Behind the pump of a model jet boat we need a part that takes the swirl out of the water, speeds it up and carries the steering nozzle. It passes 0.7 l/s for 3.5 N of thrust.

Measure from the transom face and the jet's axis. The pump bore is 18.8 mm. The impeller's 10 mm hub ends 1 mm inside the transom. Seen from astern, the impeller turns anticlockwise, and the water swirls the same way. The transom has threads for three M2 screws on a 16.5 mm radius: port, top and starboard.

The nozzle turns 26 degrees each way about an upright axis 15 mm aft, on two M1.6 screws. Their bosses come within 10.2 mm of the jet's axis above and 8.6 mm below, and the screw tips within 8.4 and 6.8 mm. Hard over, the nozzle's inner edge comes to 8.8 mm aft and 10.2 mm off the axis. The part must come off with a key. Fresh water.

Five vanes, 0.9 mm thick, start 18 degrees round from where they end 12.5 mm aft, so they turn the swirl into straight flow. Between them a hub tapers from the impeller's 10 mm to 3.2 mm. The passage narrows from 199 mm² at the transom to a 13.4 mm outlet of 141 mm², which gives 5 m/s.

Outside, the outlet is part of a ball of 9.6 mm radius centred on the pivot, so the gap hardly changes as the nozzle swings. The waist is drawn in to about 10 mm where the nozzle's edge comes closest. Pads at 9.9 mm above and 8.3 mm below leave the bosses 0.3 mm of play. The screw tips stop short of the 6.7 mm passage radius.

A 2.3 mm flange has three lugs with seats for the screw heads. There is also a closed boss low on the port side. It is printed solid in PLA, standing on the flange, and both pivot holes are drilled in line to 1.65 mm.

The model, in build123d:

```python
"""Stator housing. Origin on the jet's axis at the transom."""

import math
from build123d import *

M2_CLEAR = 2.3
M2_HEAD = 4.3
AXIS_Z = 13.5
IMPELLER_D, TIP_GAP = 18, 0.4
BORE_D = IMPELLER_D + 2 * TIP_GAP
HUB_D = 10
FLANGE_D, FLANGE_T = 26.4, 2.3
LUG_CIRCLE, LUG_D, LUG_ANGLES = 16.5, 6.2, (0, 90, 180)
LUG_BLEND, FLANGE_ROUND = 4, 0.7
PIVOT_X, BALL_R = 15, 9.6
STATOR_WAIST = [(9, 9.95), (5.5, 10.6), (3, 11.6)]  # distance from the transom, outer radius
STATOR_COVE_R = 12.4  # where the waist runs out into the flange
PASSAGE_WAIST = (7, 8.6)
OUTLET_D, OUTLET_X = 13.4, 19.5
VANES, VANE_T, VANE_TWIST = 5, 0.9, ((0, -18), (4, -7), (8, -1.5), (12.5, 0))  # distance and angle
VANE_CIRCLE, VANE_SPAN, VANE_TAPER = 5, 9.4, 7  # a vane narrows by 1 in 7
CONE_TAIL = (VANE_TWIST[-1][0], 1.6)  # where the stator's hub ends, and its radius there
SIDE_BOSS_AT, SIDE_BOSS_D, SIDE_BOSS_LENGTH, SIDE_BOSS_WEB = (-13, -7), 6, 7.5, 4  # closed, as the boat has no cooling water
SIDE_BOSS_FOOT, SIDE_BOSS_ROUND = 7.6, 0.8  # the flange runs on from the port lug round the boss
PAD_D = 4.4
PAD_TOP = 9.9
PAD_BOTTOM = 8.3
PIVOT_BORE, PAD_FLAT = 1.65, 3.2
UP = (0, 0, 1)
ASTERN = (1, 0, 0)
UPRIGHT = (Align.CENTER, Align.CENTER, Align.MIN)


def span(x0, x1, y0, y1, z0, z1, mode=Mode.ADD):
    """A block between the given faces."""
    with Locations((x0, y0, z0)):
        Box(x1 - x0, y1 - y0, z1 - z0, align=Align.MIN, mode=mode)


def pin(start, way, d, length, mode=Mode.ADD):
    """A round boss or hole from start along way."""
    with Locations(Plane(start, z_dir=way)):
        Cylinder(d / 2, length, align=UPRIGHT, mode=mode)


JET_SCREWS = [(LUG_CIRCLE * math.cos(math.radians(a)), AXIS_Z + LUG_CIRCLE * math.sin(math.radians(a))) for a in LUG_ANGLES]

with BuildPart() as stator:
    with BuildSketch(Plane.YZ) as flange:
        Circle(FLANGE_D / 2)
        for angle in LUG_ANGLES:
            with PolarLocations(LUG_CIRCLE / 2, 1, angle):
                SlotCenterToCenter(LUG_CIRCLE, LUG_D)
        with Locations(SIDE_BOSS_AT):
            Circle(SIDE_BOSS_FOOT / 2)
        SlotArc(Edge.make_line(SIDE_BOSS_AT, (-LUG_CIRCLE, 0)), LUG_D)
        fillet([v for v in flange.vertices() if abs(Vector(v).length - FLANGE_D / 2) < 0.01], LUG_BLEND)
    extrude(amount=FLANGE_T)
    fillet(stator.edges().group_by(Axis.X)[-1], FLANGE_ROUND)
    tip = (OUTLET_X, math.sqrt(BALL_R ** 2 - (OUTLET_X - PIVOT_X) ** 2))
    with BuildSketch(Plane.XY):
        with BuildLine():
            Polyline((FLANGE_T, STATOR_COVE_R), (FLANGE_T, 0), (OUTLET_X, 0), tip)
            RadiusArc(tip, (PIVOT_X, BALL_R), -BALL_R)
            Spline((PIVOT_X, BALL_R), *STATOR_WAIST, (FLANGE_T, STATOR_COVE_R), tangents=((-1, 0), (-0.1, 1)))
        make_face()
    revolve(axis=Axis.X)
    with BuildPart() as boss:
        with BuildSketch(Plane.YZ):
            with Locations(SIDE_BOSS_AT):
                Circle(SIDE_BOSS_D / 2)
            SlotCenterPoint(Vector(SIDE_BOSS_AT) / 2, SIDE_BOSS_AT, SIDE_BOSS_WEB)
        extrude(amount=SIDE_BOSS_LENGTH)
        fillet(boss.edges().group_by(Axis.X)[-1], SIDE_BOSS_ROUND)
    # pivot pads
    pin((PIVOT_X, 0, 0), UP, PAD_D, PAD_TOP)
    span(PIVOT_X - PAD_FLAT, OUTLET_X, -BALL_R, BALL_R, -BALL_R - 2, -PAD_BOTTOM, Mode.SUBTRACT)
    # converging passage, hub and guide vanes
    with BuildSketch(Plane.XY):
        with BuildLine():
            Spline((0, BORE_D / 2), PASSAGE_WAIST, (PIVOT_X - 1, OUTLET_D / 2), tangents=((1, 0), (1, 0)))
            Polyline((PIVOT_X - 1, OUTLET_D / 2), (OUTLET_X, OUTLET_D / 2), (OUTLET_X, 0), (0, 0), (0, BORE_D / 2))
        make_face()
    revolve(axis=Axis.X, mode=Mode.SUBTRACT)
    with BuildSketch(Plane.XY):
        with BuildLine():
            Polyline(CONE_TAIL, (CONE_TAIL[0], 0), (0, 0), (0, HUB_D / 2))
            TangentArc((0, HUB_D / 2), CONE_TAIL, tangent=(1, 0))
        make_face()
    revolve(axis=Axis.X)
    for k in range(VANES):
        for x, twist in VANE_TWIST:
            with BuildSketch(Plane.YZ.offset(x)):
                with PolarLocations(VANE_CIRCLE, 1, 90 + k * 360 / VANES + twist):
                    Rectangle(VANE_SPAN - x / VANE_TAPER, VANE_T)
        loft()
    for y, z in JET_SCREWS:
        pin((0, y, z - AXIS_Z), ASTERN, M2_CLEAR, FLANGE_T, Mode.SUBTRACT)
        pin((FLANGE_T, y, z - AXIS_Z), ASTERN, M2_HEAD, SIDE_BOSS_LENGTH, Mode.SUBTRACT)
    pin((PIVOT_X, 0, -PAD_TOP), UP, PIVOT_BORE, 2 * PAD_TOP, Mode.SUBTRACT)

result = stator.part
```
